The wire hoop round a jar's neck has two free ends that stick out side by side at the back. This part ties them together and keeps the hoop tight on the glass.

- The ends are 2.5 mm wire in one level plane. At 52 mm from the jar's axis their centre lines lie 25.6 mm apart, and the part should draw them 0.2 mm closer.
- They diverge by 5 degrees each toward their tips, which are hooks measuring 29.0 mm over the outside. The ends can be squeezed together for fitting.
- Pull between the ends: about 100 N, constant.
- Room along the ends: from the neck's bead at 48.7 mm to the lid's hinge wires, which swing as near as 54 mm.
- Wet, salty and hot at times; fitted beside glass, so no heat in assembly.
- Quantity: 500,000 yearly.

A closed shape round both ends needs no fastening, and the flare keeps it from sliding off. I bend an oval ring from 2.5 mm hard-drawn 304 wire on a CNC former: two half turns joined by two straight sides.

The inside length follows from the ends: 25.6 + 2.5 - 0.2 = 27.9 mm. The hooks are 29.0 mm wide, so they must be squeezed by 1.1 mm to let it pass. The inside height is 3.0 mm, which clears the 2.5 mm wire.

The ring's own ends meet in the middle of one long side with a 0.4 mm gap, too narrow for a wire to escape. That side then carries no pull, and the other takes all of it off centre: 100 x 2.75 / 1.53 + 100 / 4.9 = 200 MPa. Hard-drawn wire bears that easily, so the butt needs no weld.

The model, in FreeCAD:

```python
"""Link, drawn about its own centre. Z points up, and X away from the jar's axis, which lies at X = -52."""

from math import radians, tan
import FreeCAD as App
import Part
from FreeCAD import Vector

WIRE = 2.5
BEND_R = 2.75
PLAY = BEND_R - WIRE  # all round a wire in the middle of an eye
LINK_DRAW = 0.1
HINGE_X, HOOK_Y = 60, 10.5
HOOK_FLARE = 5
LINK_X = 52
LINK_GAP = 0.4  # its butt


def leg_y(x):
    """Half the width across the neck wire's flared ends."""
    return HOOK_Y + BEND_R - (HINGE_X - BEND_R - x) * tan(radians(HOOK_FLARE))


def link_line():
    reach = leg_y(LINK_X) - PLAY - LINK_DRAW
    start = Vector(0, LINK_GAP / 2, -BEND_R)
    end = Vector(0, -LINK_GAP / 2, -BEND_R)
    right_low, right_top = Vector(0, reach, -BEND_R), Vector(0, reach, BEND_R)
    left_low, left_top = Vector(0, -reach, -BEND_R), Vector(0, -reach, BEND_R)
    return Part.Wire([
        Part.LineSegment(start, right_low).toShape(),
        Part.Arc(right_low, Vector(0, reach + BEND_R, 0), right_top).toShape(),
        Part.LineSegment(right_top, left_top).toShape(),
        Part.Arc(left_top, Vector(0, -reach - BEND_R, 0), left_low).toShape(),
        Part.LineSegment(left_low, end).toShape(),
    ])


path = link_line()
profile = Part.Wire([
    Part.makeCircle(WIRE / 2, Vector(0, LINK_GAP / 2, -BEND_R), Vector(0, 1, 0))
])

result = path.makePipeShell([profile], True, False)
Part.show(result)
```
